This plate holds the rear ends of six shafts in a breaker's spring drive (3,000 a year), in dry gas; a 1,720 N spring pulls its post toward the cam shaft, 78 in front of that shaft's front bearing, which is 70 in front of the rear one. In mm right and up from the cam shaft, whose bearing is 37 in diameter, it takes a 24 bush at (77, 0); 18 bushes at (-173, 0), (-83, -117), (-6, -117), (61, -113); M8 screws at (-158, 77), (-28, 77), (-108, -183), (62, -183) to the tank, (-198, 42), (86, 48), (-123, -153), (102, -151) to pillars, (-212, -57) to the post; an M8 stud at (32, -48); 8 stops at (-32, -96), (-32, -138), (83, -96), (84, -129); 6 pins at (86, -63), (47, -153); M4 screws at (110, -60), (110, -80). A 54 motor passes at (-180, -117), wires at (-108, 35); the cover's inside spans (-245, -198) to (149, 92), with corners of 47.

Position matters here, not strength: the spring's overhang puts 1,720 x 78 / 70 = 1,917 N on the bearing seat, which gives only 1,917 / (37 x 5) = 10 MPa. A flat 5 mm plate of S355 is enough, and the laser puts every hole in place in one clamping.

The laser's edge is not good enough for a rolling bearing, so that seat is cut small and then bored to a tight fit. The bush seats are reamed.

The plate measures 360 x 284 and nearly fills the cover. Square corners would hit the cover's rounded ones, so mine have a radius of 45. The motor passes through a 58 hole with 2 clear all round, and the wires through one of 70, whose middle is 10 to their right.

The model, in CadQuery:

```python
"""Rear plate, seen from the front: x runs right, y up, and z = 0 is the face toward the tank.

The origin is not the cam shaft, which stands at CAM_AT.
"""

import math
import cadquery as cq

BOTH = (-1, 1)


def polar(radius, angle, at=(0, 0)):
    return at[0] + radius * math.cos(math.radians(angle)), at[1] + radius * math.sin(math.radians(angle))


def heading(a, b):
    return math.degrees(math.atan2(b[1] - a[1], b[0] - a[0]))


def turned(point, angle, at=(0, 0)):
    return polar(math.hypot(*point), heading((0, 0), point) + angle, at)


def knee(a, ra, b, rb, side):
    """Where links of length ra from a and rb from b meet; side 1 is left of the line from a to b."""
    span = math.dist(a, b)
    return polar(ra, heading(a, b) + side * math.degrees(math.acos((ra**2 + span**2 - rb**2) / (2 * ra * span))), a)


FULL_STROKE = 48
HAND_AT, OUTPUT_AT, FLAG_AT, CONTROL_AT = (-125, 323), (125, 323), (-35, 206), (42, 206)
CONTROL_SWING = 20
PLATE_T = 5
MOUNTS = [(-110, 400), (20, 400), (-60, 140), (110, 140)]
REAR_PLATE, MOTOR_WINDOW, WIRE_WINDOW, BUSH_WALL = (-185, 128, 175, 412), 58, (70, (-50, 355)), 2
CAM_AT = (48, 323)
ROLLER_ARM = 50
ROLLER_ANGLE = 155
ROLLER_D = 32
SECTOR_R, HOOK_WAY, HOOK_LAP, HOOK_ROOT = 40, 261, 3.5, 6.5  # the latched edge of the sector: its heading, and how far the hook's face runs inside and outside the rim
END_SEAT = (20, 16)
CAM_BEARING = (20, 37, 9)
PILLAR_D = 16
ROLLER_STOP = polar((ROLLER_D + PILLAR_D) / 2, 0, polar(ROLLER_ARM, ROLLER_ANGLE - FULL_STROKE, OUTPUT_AT))
PILLARS = [(-150, 365), ROLLER_STOP, (-75, 170), (150, 172)]
SMALL_SHAFT = 14
BUSH_SEATS, STUD_HOLE, STOP_HOLE = [d + 2 * BUSH_WALL for d in (END_SEAT[0], SMALL_SHAFT)], 8.1, 8
CATCH_AT = (80, 275)
CATCH_TAIL = 70
CATCH_TAIL_ANGLE = 300
CATCH_TIP, CATCH_ROOT = (polar(SECTOR_R + r, HOOK_WAY, (OUTPUT_AT[0] - CATCH_AT[0], OUTPUT_AT[1] - CATCH_AT[1])) for r in (-HOOK_LAP, HOOK_ROOT))
CATCH_OUT = heading(CATCH_AT, knee(CATCH_AT, math.hypot(*CATCH_TIP), OUTPUT_AT, SECTOR_R, -1)) - heading((0, 0), CATCH_TIP)
HALF_SHAFT_AT = polar(CATCH_TAIL + 1, CATCH_TAIL_ANGLE - 6, CATCH_AT)
PADDLE_RESET = 12
PADDLE_TRIP = -10
PADDLE_SPINE, PADDLE_R = [(-28, 0), (-14, 0), (30, 0), (47, -4)], (3.5, 4.5, 4.5, 3)
FINGER = 40
FINGER_R = (11, 5)
COIL_SCREWS = (15, 35)
TRIP_COIL_AT = (158, 228)
CHAIN_CENTRES = 214.7
CHAIN_ANGLE = 213
MOTOR_AT = polar(CHAIN_CENTRES, CHAIN_ANGLE, CAM_AT)
CLOSING_THROW = 25
CLOSING_ANGLE = 195
CLOSING_SPAN = 195
CLOSING_PIN = polar(CLOSING_THROW, CLOSING_ANGLE, CAM_AT)
CLOSING_POST = polar(CLOSING_SPAN, CLOSING_ANGLE, CLOSING_PIN)
RESET_SPAN = 40
STOUT_POST = 6
CATCH_POST = turned((50, 5), CATCH_TAIL_ANGLE)
PADDLE_POST = PADDLE_SPINE[1]
HOOKS = {  # small springs: the post on the moving piece, the way to the fixed post
    "catch": (turned(CATCH_POST, CATCH_OUT, CATCH_AT), 45),
    "half shaft": (turned(PADDLE_POST, 0, HALF_SHAFT_AT), 270),
}
ANCHORS = {name: polar(RESET_SPAN, way, at) for name, (at, way) in HOOKS.items()}
STOP_FINGER = 180
STOP_FINGER_REACH = 30
FINGER_FLANK = math.degrees(math.acos((FINGER_R[0] - FINGER_R[1]) / FINGER))
CONTROL_STOPS = [turned((FINGER_R[0] + STOP_HOLE / 2, -s * STOP_FINGER_REACH), STOP_FINGER + s * (FINGER_FLANK + CONTROL_SWING), CONTROL_AT) for s in BOTH]
PADDLE_STOP_D, PADDLE_STOP_REACH = 14, 25
PADDLE_STOPS = [turned((PADDLE_STOP_REACH, -s * (PADDLE_R[2] + PADDLE_STOP_D / 2)), swing, HALF_SHAFT_AT) for s, swing in zip(BOTH, (PADDLE_RESET, PADDLE_TRIP))]
CLEARANCE = {4: 4.5, 5: 5.5, 6: 6.6, 8: 9, 10: 11, 16: 18}  # holes for screws, ISO 273 medium, except M16, whose medium hole is 17.5
N7 = -0.02


def coil_screws(at, way):
    """Behind the face of a magnet that strikes that way."""
    return [polar(-z, way, at) for z in COIL_SCREWS]


x0, y0, x1, y1 = REAR_PLATE
plate = (
    cq.Workplane("XY")
    .center((x0 + x1) / 2, (y0 + y1) / 2)
    .rect(x1 - x0, y1 - y0)
    .extrude(PLATE_T)
    .edges("|Z")
    .fillet(45)
)

result = (
    plate.faces(">Z")
    .workplane(origin=(0, 0, 0))
    .pushPoints([CAM_AT]).hole(CAM_BEARING[1] + N7)
    .pushPoints([OUTPUT_AT]).hole(BUSH_SEATS[0])
    .pushPoints([HAND_AT, FLAG_AT, CONTROL_AT, HALF_SHAFT_AT]).hole(BUSH_SEATS[1])
    .pushPoints([*PILLARS, *MOUNTS, CLOSING_POST]).hole(CLEARANCE[8])
    .pushPoints([CATCH_AT]).hole(STUD_HOLE)
    .pushPoints([*CONTROL_STOPS, *PADDLE_STOPS]).hole(STOP_HOLE)
    .pushPoints([MOTOR_AT]).hole(MOTOR_WINDOW)
    .pushPoints([WIRE_WINDOW[1]]).hole(WIRE_WINDOW[0])
    .pushPoints(coil_screws(TRIP_COIL_AT, 270)).hole(CLEARANCE[4])
    .pushPoints(list(ANCHORS.values())).hole(STOUT_POST)
)
```
